A junction box with an emergency stop button has to sit at the back of a rock crusher, where there are only the edges of two horizontal ribs to hold it. Please design the mount; 20 a year.

Datum is the middle of the box's back. The box is 160 wide and 260 high, and four M6 screws go through it from the front on a pattern 110 wide and 240 high. They reach 6.4 mm past its back. The ribs' edges are flush with each other: the upper one runs from 52 to 90 mm above the datum, the lower one from 310 to 348 mm below. Between them, behind the box, there is only an upright web in the middle, 38 mm thick, whose edge lies at least 40 mm deeper than the ribs' edges.

Load: a few kilograms of box and cable, a hard push on the button, and shaking at 220 strokes a minute. Outdoors.

One flat plate across both ribs is enough. Held at the upper rib alone, it would hang free for about 180 mm and shake, so I take it down to the lower rib's underside, 348 mm below the datum. At the top it ends 140 mm up, 10 mm past the box. It is 200 mm wide, which leaves a 20 mm margin beside the box.

The screws come from the front, so the plate itself is tapped M6 and no nuts need holding behind it. At 9.53 mm thick it has thread for the full 6.4 mm that the screws reach, with some to spare.

S235 plate is cut by laser, with 8 mm corners, then tapped and welded to the ribs' edges. No bend is needed because the two edges are flush.

CAD program (FreeCAD, mm):

```python
"""Box plate. z = 0 is its back, on the ribs' edges; the datum, on the box's back, lies at z = 9.53. y points up."""

import FreeCAD as App
import Part
from FreeCAD import Vector

SHIM_T = 9.53
RIB_T = 38.1
SIDES = 1, -1
RIB_PITCH = 400
REAR_RIB_Z = 440
REAR_H = REAR_RIB_Z + 3 * RIB_PITCH
JBOX_Z = 1550
JBOX_R = 8
JBOX_SCREWS = (110, 240)
JBOX_PLATE_W, JBOX_PLATE_TOP, JBOX_PLATE_FOOT = 200, 140, REAR_H - RIB_PITCH - RIB_T - JBOX_Z


def four_corners(along_x, along_y):
    return [(a * along_x / 2, b * along_y / 2) for a in SIDES for b in SIDES]


plate = Part.makeBox(JBOX_PLATE_W, JBOX_PLATE_TOP - JBOX_PLATE_FOOT, SHIM_T,
                     Vector(-JBOX_PLATE_W / 2, JBOX_PLATE_FOOT, 0))
plate = plate.makeFillet(JBOX_R, [e for e in plate.Edges if e.BoundBox.ZLength > SHIM_T / 2])
holes = [Part.makeCylinder(6 / 2, SHIM_T + 2, Vector(x, y, -1)) for x, y in four_corners(*JBOX_SCREWS)]
plate = plate.cut(holes)

result = plate
Part.show(result)
```
